- Closes the back of a fume extractor's steel cabinet and lets out 200 m³/h from the fan behind it.
- Seen from outside: x to the right of centre, z above the floor, mm.
- Stands between side walls 463.6 apart, from z 41.2 (base tray) to z 493.8 (lid, which needs a seat here).
- The tray's rim covers the outside up to z 70. Two rails on its floor fill |x| 176 to 216.
- Fan deck joins it at z 191 to 207.
- The filter case passes 24 in front of its outer face.
- Mains inlet, a snap-in module for a 47 x 27.5 cut-out, at (170, 164).
- Power board: M3 posts at x 100 and 200, z 67 and 127. Earth stud M4 at (115, 164).
- The fan's outlet lies on the left half. No finger may get in.
- 3,000 a year.

The air sets the pattern. Forty slots of 50 x 5 mm, in two rows of twenty, open 9,800 mm², so 0.056 m³/s leaves at under 6 m/s. At 5 mm wide they stop a finger, and the webs between them are 5 mm too. They fill the left half, clear of the board and the inlet. The lowest 3 mm lie behind the tray's rim, which costs only about 250 mm².

The panel is 1.21 mm DC01 steel, laser-cut and bent on all four edges. The side flanges, 16 mm deep, give the spot welds a face on the side walls. The top flange is 20 mm deep: it seats the lid and still clears the filter case by 4 mm. The foot flange is 350 mm long and so ends between the rails.

The inlet's cut-out gets 0.3 mm extra in each direction for the powder coat. Posts and stud are pressed into plain round holes.

The part in FreeCAD (millimetres):

```python
"""Rear panel, seen from outside: x to the right of centre, y above the floor (the brief's z), z outward from the outer face."""

import math

import FreeCAD as App
import Part
from FreeCAD import Vector

WIDTH, HEIGHT, CASTOR_H = 470, 495, 40
DEPTH = 270
SHEET = 1.21
BEND_R = 1.5
CORNER = BEND_R + SHEET
LIP = 16
FRONT_LIP = 20
SHELL_W, SHELL_D = WIDTH - 4, DEPTH - 4
SHELL_Z, SHELL_TOP = CASTOR_H + SHEET, HEIGHT - SHEET
SHELL_H, SHELL_MID = SHELL_TOP - SHELL_Z, (SHELL_TOP + SHELL_Z) / 2
STANDOFF_HOLE = 4.2
STUD_HOLE = 4
PLAY = 0.3  # on the inlet cut-out's length and on its width, so 0.15 a side, for the cut and the coat
RAIL = (40, SHELL_D - 6)
RAIL_X = SHELL_W / 2 - LIP - 1 - RAIL[0] / 2
FOOT_LIP = (LIP, 2 * RAIL_X - RAIL[0] - 2)  # of the front and rear walls, between the rails
SLOT, SLOT_PITCH, SLOT_COUNT, SLOTS_AT = (50, 5), (10, 60), (20, 2), (-105, 122)
INLET_CUT, INLET_AT = (47, 27.5), (170, 164)  # snap-in IEC 60320 C14 module
EARTH_AT = (115, 164)
POWER_AT = (150, 97)
POWER_SCREWS = [(x * 50, y * 30) for x in (-1, 1) for y in (-1, 1)]


def flange(height, span):
    """A square bend, span long, on the edge x = 0 of a sheet under z = 0. Its leg hangs down."""
    r = CORNER
    s = math.sqrt(0.5)

    def point(x, z):
        return Vector(x, -span / 2, z)

    profile = [
        Part.Arc(point(0, 0), point(r * s, r * s - r), point(r, -r)),
        Part.LineSegment(point(r, -r), point(r, -height)),
        Part.LineSegment(point(r, -height), point(BEND_R, -height)),
        Part.LineSegment(point(BEND_R, -height), point(BEND_R, -r)),
        Part.Arc(point(BEND_R, -r), point(BEND_R * s, BEND_R * s - r), point(0, -SHEET)),
        Part.LineSegment(point(0, -SHEET), point(0, 0)),
    ]
    wire = Part.Wire([curve.toShape() for curve in profile])
    return Part.Face(wire).extrude(Vector(0, span, 0))


def holes(points, d, at=(0, 0)):
    """Cutters for round holes through the sheet under a face."""
    return [
        Part.makeCylinder(d / 2, SHEET, Vector(at[0] + x, at[1] + y, -SHEET))
        for x, y in points
    ]


def slot(length, d):
    """Cutter for an upright slot through the sheet, centred on the origin."""
    r = d / 2
    y = length / 2 - r
    profile = [
        Part.LineSegment(Vector(r, -y, -SHEET), Vector(r, y, -SHEET)),
        Part.Arc(Vector(r, y, -SHEET), Vector(0, y + r, -SHEET), Vector(-r, y, -SHEET)),
        Part.LineSegment(Vector(-r, y, -SHEET), Vector(-r, -y, -SHEET)),
        Part.Arc(Vector(-r, -y, -SHEET), Vector(0, -y - r, -SHEET), Vector(r, -y, -SHEET)),
    ]
    wire = Part.Wire([curve.toShape() for curve in profile])
    return Part.Face(wire).extrude(Vector(0, 0, SHEET))


def lip(end, depth, span):
    """The inner flange at a wall's top (end = 1) or foot (-1)."""
    return (
        flange(depth, span)
        .rotated(Vector(0, 0, 0), Vector(0, 0, 1), 90 * end)
        .translated(Vector(0, SHELL_MID + end * (SHELL_H / 2 - CORNER), 0))
    )


def wall(width, ends, top_span):
    """The front or the rear, bent back by ends at both sides, with its two lips."""
    height = SHELL_H - 2 * CORNER
    flat = width - 2 * CORNER
    sheet = Part.makeBox(flat, height, SHEET, Vector(-flat / 2, SHELL_MID - height / 2, -SHEET))
    side = flange(ends, height).translated(Vector(flat / 2, SHELL_MID, 0))
    return sheet.multiFuse([
        side,
        side.rotated(Vector(0, SHELL_MID, 0), Vector(0, 0, 1), 180),
        lip(1, FRONT_LIP, top_span),
        lip(-1, *FOOT_LIP),
    ])


width = SHELL_W - 2 * SHEET
slots = [
    slot(*SLOT).translated(Vector(
        SLOTS_AT[0] + (i - (SLOT_COUNT[0] - 1) / 2) * SLOT_PITCH[0],
        SLOTS_AT[1] + (j - (SLOT_COUNT[1] - 1) / 2) * SLOT_PITCH[1],
        0,
    ))
    for i in range(SLOT_COUNT[0])
    for j in range(SLOT_COUNT[1])
]
inlet_l, inlet_w = INLET_CUT[0] + PLAY, INLET_CUT[1] + PLAY
inlet = Part.makeBox(
    inlet_l, inlet_w, SHEET,
    Vector(INLET_AT[0] - inlet_l / 2, INLET_AT[1] - inlet_w / 2, -SHEET),
)
inlet = inlet.makeFillet(0.6, [e for e in inlet.Edges if e.BoundBox.ZLength > SHEET / 2])

result = wall(width, LIP, width - 2 * CORNER).cut(
    slots
    + [inlet]
    + holes(POWER_SCREWS, STANDOFF_HOLE, POWER_AT)
    + holes([EARTH_AT], STUD_HOLE)
).removeSplitter()
Part.show(result)
```
